Without some drag, a cable drum overruns when the cable stops and throws loose turns. An M8 knob screw through the reel's side plate sets the drag; we need the piece between its end and the drum's flange.

Measure from the flange's painted outer face. The screw's end stands 16 mm away in normal use and 12.5 mm with the knob fully in. Between the two goes a compression spring, 7.6 mm outside and 18 mm long when free, which presses with 20 N and 38 N at these settings. The flange's rim is 5 mm outside the screw's axis, and the screw's threaded insert begins 50 mm from the flange. The piece must stay on the screw when the knob is backed off until the spring is slack. It rubs for hours, often wet, and must spare the paint. 300 a year.

I make it a cup that slides over the screw's own end, with the spring inside, so it needs no guide of its own. Turned acetal rubs quietly on paint and doesn't mind water.

The bore is 8.2 mm, for the M8 screw and the 7.6 mm spring, and stops 2 mm short of the nose. The cup is 30 mm long. In normal use the screw reaches 14 mm into it, and with the spring slack still 10 mm, so the cup cannot drop off. It also stays 20 mm clear of the threaded insert.

The body is 12 mm across, which would overhang the rim. A cone therefore narrows the nose to 8 mm, and it runs 1 mm inside the edge. At 38 N that face carries 0.76 MPa.

The part in build123d (millimetres):

```python
"""Drag pad. : a cup that slides on the drag screw's end, with the spring inside. Z outward from the drum's flange."""

from math import radians, sin, tan
from build123d import *

PAD_D, PAD_L, PAD_NOSE_D, PAD_BORE, PAD_FLOOR = 12, 30, 8, 8.2, 2


def outline(corners):
    """The face inside corners (u, v) or (u, v, radius)."""
    points, arcs = [Vector(*c[:2]) for c in corners], []
    for k, corner in enumerate(corners):
        p, r = points[k], (*corner, 0)[2]
        a, b = (points[k - 1] - p).normalized(), (points[(k + 1) % len(points)] - p).normalized()
        half = radians(a.get_angle(b)) / 2
        arcs.append((p + a * (r / tan(half)), p + (a + b).normalized() * (r / sin(half) - r), p + b * (r / tan(half))) if r else (p,))
    edges = [Edge.make_three_point_arc(*arc) for arc in arcs if len(arc) == 3]
    edges += [Edge.make_line(a[-1], b[0]) for a, b in zip(arcs, arcs[1:] + arcs[:1]) if (a[-1] - b[0]).length > 1e-5]
    face = Face(Wire(edges))
    return face if face.normal_at().Z > 0 else -face


def spin(profile, places=(Location(),), mode=Mode.ADD):
    """Revolves a profile (radius, z) about the Z axis of each place."""
    solid = Solid.revolve(Plane.XZ * outline(profile), 360, Axis.Z)
    add([place * solid for place in places], mode=mode)


PAD_PROFILE = [(0, 0), (PAD_NOSE_D / 2, 0), (PAD_D / 2, PAD_D - PAD_NOSE_D), (PAD_D / 2, PAD_L), (PAD_BORE / 2, PAD_L), (PAD_BORE / 2, PAD_FLOOR), (0, PAD_FLOOR)]

with BuildPart() as cup:
    spin(PAD_PROFILE)

result = cup.part
```
